A slide-moving unit is clamped to a microscope's stage plate by two of these screws, and users take it off by hand. 3,000 a year.

- Thread: M4, through a plate 5.5 mm thick. Nothing may come out below the plate.
- Clamped foot: 5.6 mm thick with a 4.5 mm hole; one of the two screws also has a 0.5 mm washer.
- Fingers tighten it with about 150 N mm, which must give a clamping force near 190 N.
- A moving arm passes 4.0 mm from the screw's axis, and its top is 4.6 mm above the foot. The fingers must still get a grip with the arm there. Beside the screw with the washer, a carriage rises 8.6 mm above the foot, 5.5 mm from the axis.
- Room above the foot: 12 mm.
- Wiped with 70% ethanol; handled daily.

The arm sets the head's diameter. At 4.0 mm from the axis it leaves room for a 3.75 mm radius, so the head is 7.5 mm across with 0.25 mm to spare. The arm also hides the lowest 4.6 mm of the head. I make it 8.5 mm high, which leaves 3.9 mm above the arm but, even on the washer, only 0.4 mm above the carriage. Beside the carriage the fingers must therefore hold the head on its other sides. 150 N mm asks 20 N of each of two fingers at the rim; both grips need a trial.

The room above the foot limits head and shank together. Screwed down, the heads stand at most 9.0 mm above the foot, but to leave the plate each screw must rise until its top is 8.5 + 8.8 - 5.6 = 11.7 mm above it. That is within the 12 mm of room, and stays so with ±0.1 mm each on head and shank and ±0.05 mm on the foot. A 10.3 mm head on an 11 mm shank would be easier to grip, but its top would have to rise to 15.7 mm, 3.7 mm too high, and the unit could not be taken off.

The shank is 8.8 mm long. Through the 5.6 mm foot it reaches 3.2 mm into the plate and ends 2.3 mm inside the underside; with the washer it still has 2.7 mm, tip included. Without the tip that is 2.2 mm, or three turns of thread, which 190 N loads with only about 10 MPa in shear. An 11 mm shank would stay just 0.1 mm inside the underside, which is too little: with ±0.1 mm on the shank and ±0.05 mm each on the foot and the plate, the tip could come out by 0.1 mm.

I turn it from ribbed brass rod with 28 ribs, so the grip needs no knurling. Below the head the shank is relieved to 3 mm for 2 mm, where the thread tool runs out. The tip has a 0.5 mm chamfer to find the thread and the head's top edge a 0.4 mm one. Nickel plating keeps the brass from tarnishing under fingers and ethanol.

The model, in build123d:

```python
"""Thumbscrew."""

from build123d import *

M4 = 4
THUMB_D, THUMB_H, THUMB_L, THUMB_RIBS = 7.5, 8.5, 8.8, 28  # short enough to leave the plate in the room above
THUMB_RELIEF, THUMB_POINT = (3, 2), 0.5
EDGE = 0.4
RIB_DEPTH = 0.25


def polar(r, angle):
    return Vector(r, 0).rotate(Axis.Z, angle)


def turned(steps, ends=(0, 0)):
    """A round piece along z from (diameter, from, to) steps, with chamfered ends."""
    with BuildPart(mode=Mode.PRIVATE) as piece:
        with BuildSketch(Plane.XZ):
            Polygon((0, steps[0][1]), *[(d / 2, z) for d, *zs in steps for z in zs], (0, steps[-1][2]), align=None)
        revolve(axis=Axis.Z)
        for end, size in zip((0, -1), ends):
            if size:
                chamfer(piece.faces().sort_by(Axis.Z)[end].edges(), size)
    return piece.part


def ribbed(d, ribs):
    return [tuple(polar(d / 2 - RIB_DEPTH * (i % 2), 180 * i / ribs))[:2] for i in range(2 * ribs)]


relief_d, relief_l = THUMB_RELIEF
with BuildPart() as screw:
    add(turned([(M4, -THUMB_L, -relief_l), (relief_d, -relief_l, 0), (THUMB_D, 0, THUMB_H)], (THUMB_POINT, EDGE)))
    with BuildSketch():
        Polygon(ribbed(THUMB_D, THUMB_RIBS), align=None)
    extrude(amount=THUMB_L, both=True, mode=Mode.INTERSECT)

result = screw.part
```
